Under a flat plate hangs a 1.1 kg motor that drives a magnet disc close beneath that plate; this piece holds the motor there, and 1,500 a year are wanted. Below the plate's underside, the 70 mm disc begins at 1.5 mm, the shaft ends at 4.5 mm, and the shaft stands 20 mm out of the motor's face. The motor has a 24 mm pilot, 3 mm high, and four M4 threads on a 56 mm circle. M4 threads above the plate are available at (±49.4, ±28.5) from the axis. Besides the weight it sees up to 0.56 N m about the axis and 50 N of magnetic pull upward, in dry air inside a housing.

The motor's face must lie 4.5 + 20 = 24.5 mm below the plate, with a turning disc in between. A hat-shaped bracket does this in one piece of 1.5 mm galvanised steel, laser cut and bent four times.

The hat is 80 mm wide outside and 77 mm inside, so the 70 mm disc has 3.5 mm on each side. Its flanges reach out to ±60 mm and take four screws. The hole centres lie more than 7 mm outside the bends, so the screw heads sit on flat metal.

The floor has a 26 mm hole over the motor's 24 mm pilot and four 4.5 mm holes for its screws. Those screws go in from above, before the disc hides them. The bracket is 80 mm long and open at both ends.

The loads are small for this section. Depth matters more, because any error in the 24.5 mm goes straight into the disc's air gap.

The model, in build123d:

```python
"""Motor bracket."""

from math import cos, radians, sin
from build123d import *

M4_CLEAR = 4.5
WELL_PCD = 114
DISC_WEB = 3
AIR_GAP = 1.5
SHEET_T, BEND_R = 1.5, 1.5
MOTOR_PCD = 56
MOTOR_SHAFT = 20
BRACKET_W, BRACKET_SPAN, BRACKET_L, BRACKET_H, BRACKET_HOLE = 80, 120, 80, MOTOR_SHAFT + DISC_WEB + AIR_GAP, 26


def circle(d, count, start=0):
    return [(d / 2 * cos(radians(a := start + k * 360 / count)), d / 2 * sin(radians(a))) for k in range(count)]


WELL_SCREWS = circle(WELL_PCD, 6, 30)
MOTOR_SCREWS = circle(MOTOR_PCD, 4, 45)
BRACKET_SCREWS = [p for p in WELL_SCREWS if abs(p[0]) > 1]

t, r, a, b = SHEET_T, BEND_R, BRACKET_W / 2, BRACKET_SPAN / 2
with BuildPart() as bracket:
    with BuildSketch(Plane.XZ) as hat:
        Polygon((0, -BRACKET_H), (a, -BRACKET_H), (a, -t), (b, -t), (b, 0), (a - t, 0), (a - t, t - BRACKET_H), (0, t - BRACKET_H), align=None)
        for x, z, radius in ((a, -BRACKET_H, r + t), (a, -t, r), (a - t, 0, r + t), (a - t, t - BRACKET_H, r)):
            fillet(hat.vertices().sort_by_distance((x, z, 0))[0], radius)
        mirror(about=Plane.YZ)
    extrude(amount=BRACKET_L / 2, both=True)
    Hole(BRACKET_HOLE / 2)
    with Locations(*BRACKET_SCREWS, *MOTOR_SCREWS):
        Hole(M4_CLEAR / 2)

result = bracket.part
```
